- One third of the round wall of an outdoor feed bin. Heights are from the pad, radii from the bin's axis, angles from the sheet's middle.
- Ends lap the next sheets at ±60°.
- The hopper hangs inside: its rim bulges outward on a 25.2 mm radius, outermost at radius 1,377 and height 3,018. It has 8 mm bolts every 3.33° and brings 685 N down on each.
- Legs at ±30° have flat faces at radius 1,378. They are bolted every 67.7 mm from 2,950 to 3,695, sharing the hopper's bolt at 3,018, and take 13 kN each.
- The roof's lip hangs outside, bolted every 10° at 3,762; the roof itself starts at 3,780.
- Ladder bolts at ±49.3°, height 3,695.
- Feed presses outward with 3.5 kPa. Rain must run off outside the hopper.
- The forming line takes 1 m strip; there are no curving rolls for it.
- 3,000 a year.

The hopper's rim already asks for one outward bulge, and the legs' bolts repeat at the same pitch, so I carry that shape up the whole sheet: twelve waves of 67.7 mm, 12.7 mm deep. They keep the ring round, and every bolt lands on a crest.

Galvanised DX51D, 1 mm thick, is enough. The feed's hoop stress is 3.5 kPa × 1.37 m / 1 mm = 5 MPa, and a leg's load over twelve bolts gives 136 MPa in bearing.

The flat strip is 919 mm wide, inside the line's 1 m. The sheet is corrugated there, then curved and pierced in a press.

One end steps out by a sheet's thickness over about 10 mm, so that it nests over the next sheet in a 36 mm lap with eleven bolts of its own. A straight band of 18 mm below the lowest crest is the drip edge. The top band ends at 3,776, just under the roof.

The part in FreeCAD (millimetres):

```python
"""Wall sheet."""

import math
import FreeCAD as App
import Part
from FreeCAD import Vector

SHELL_T = 1
HOLE_D = 9
WALL_R, WAVE, WAVE_DEPTH, WAVES = 1371.5, 67.7, 12.7, 12
WALL_Z, DRIP, WALL_BAND = 2950, 18, 14  # lowest crest; straight bands below and above the waves
WALL_LAP, JOGGLE = 1.5, 0.4  # degrees
ROW_BOLTS, EAVE_PITCH = 108, 10  # round the hopper's rim; degrees from one eave bolt to the next
ROW_PITCH = 360 / ROW_BOLTS
CREST_R = WALL_R + (WAVE_DEPTH + SHELL_T) / 2
WAVE_R = (WAVE**2 / 4 + WAVE_DEPTH**2) / (4 * WAVE_DEPTH)
FLANK = math.asin(WAVE / 4 / WAVE_R)
CREST_Z = [WALL_Z + k * WAVE for k in range(WAVES + 1)]
ROW_Z = CREST_Z[1]
TOP_BRACKET_ANGLE = 10.7
COLUMN_Z = [z for z in CREST_Z[:-1] if z != ROW_Z]

ORIGIN, AXIS = Vector(0, 0, 0), Vector(0, 0, 1)


def wave_point(k, off, angle):
    """A point on the k-th half wave, at an angle from its crest or trough."""
    out = (-1) ** k
    r = WAVE_R + out * off
    return Vector(
        WALL_R + out * (WAVE_DEPTH / 2 - WAVE_R + r * math.cos(angle)),
        0,
        WALL_Z + k * WAVE / 2 + r * math.sin(angle),
    )


def wave_arc(k, off, start, end):
    """The k-th half wave's arc from one angle to another."""
    points = [wave_point(k, off, angle) for angle in (start, (start + end) / 2, end)]
    return Part.Arc(*points).toShape()


def wave(lo, hi):
    """The wall's section between two offsets from its middle line; its bands are twice as long, to be trimmed."""
    inner, outer = (WALL_R + WAVE_DEPTH / 2 + off for off in (lo, hi))
    bottom, top = CREST_Z[0] - 2 * DRIP, CREST_Z[-1] + 2 * WALL_BAND
    arcs = [(k, -FLANK * (k > 0), FLANK * (k < 2 * WAVES)) for k in range(2 * WAVES + 1)]

    edges = [wave_arc(k, lo, start, end) for k, start, end in arcs]
    edges += Part.makePolygon([
        Vector(inner, 0, CREST_Z[-1]),
        Vector(inner, 0, top),
        Vector(outer, 0, top),
        Vector(outer, 0, CREST_Z[-1]),
    ]).Edges
    edges += [wave_arc(k, hi, end, start) for k, start, end in reversed(arcs)]
    edges += Part.makePolygon([
        Vector(outer, 0, CREST_Z[0]),
        Vector(outer, 0, bottom),
        Vector(inner, 0, bottom),
        Vector(inner, 0, CREST_Z[0]),
    ]).Edges
    return Part.Wire(edges)


def joggled(plain, raised, start, lift, land, end):
    """A section turned about the bin's axis from start to end, which steps over to the raised section between lift and land."""
    joggle = Part.makeLoft([plain.rotated(ORIGIN, AXIS, lift), raised.rotated(ORIGIN, AXIS, land)], True, True)
    first = Part.Face(plain).revolve(ORIGIN, AXIS, lift - start).rotated(ORIGIN, AXIS, start)
    last = Part.Face(raised).revolve(ORIGIN, AXIS, end - land).rotated(ORIGIN, AXIS, land)
    return first.fuse([joggle, last])


def wall_form(lo, hi):
    """A third of the ring; its last end is joggled out, to lap over the next sheet."""
    end, step = 60 + WALL_LAP / 2, 60 - WALL_LAP / 2 - 0.1
    sheet = joggled(wave(lo, hi), wave(lo + SHELL_T, hi + SHELL_T), -end, step - JOGGLE, step, end)

    # trim the bands to flat rims
    bottom, top = CREST_Z[0] - DRIP, CREST_Z[-1] + WALL_BAND
    return sheet.common(Part.makeBox(2 * WALL_R, 4 * WALL_R, top - bottom, Vector(0, -2 * WALL_R, bottom)))


# angle and height of each hole
WALL_HOLES = (
    [(a, z) for a in (-60, -30, 30, 60) for z in COLUMN_Z]
    + [(a, CREST_Z[-2]) for a in (60 - TOP_BRACKET_ANGLE, TOP_BRACKET_ANGLE - 60)]  # for the ladder's top brackets; bolts plug them at the two seams without a ladder
    + [(a, CREST_Z[-1]) for a in range(-60, 61, EAVE_PITCH)]
    + [(k * ROW_PITCH - 60, ROW_Z) for k in range(ROW_BOLTS // 3 + 1)]
)

# the drill's seam lies above its axis, clear of the crest line
drill = Part.makeCylinder(HOLE_D / 2, 16, Vector(CREST_R - 8, 0, 0), Vector(1, 0, 0))
holes = [drill.rotated(ORIGIN, AXIS, a).translated(Vector(0, 0, z)) for a, z in WALL_HOLES]

result = wall_form(-SHELL_T / 2, SHELL_T / 2).cut(holes)
Part.show(result)
```
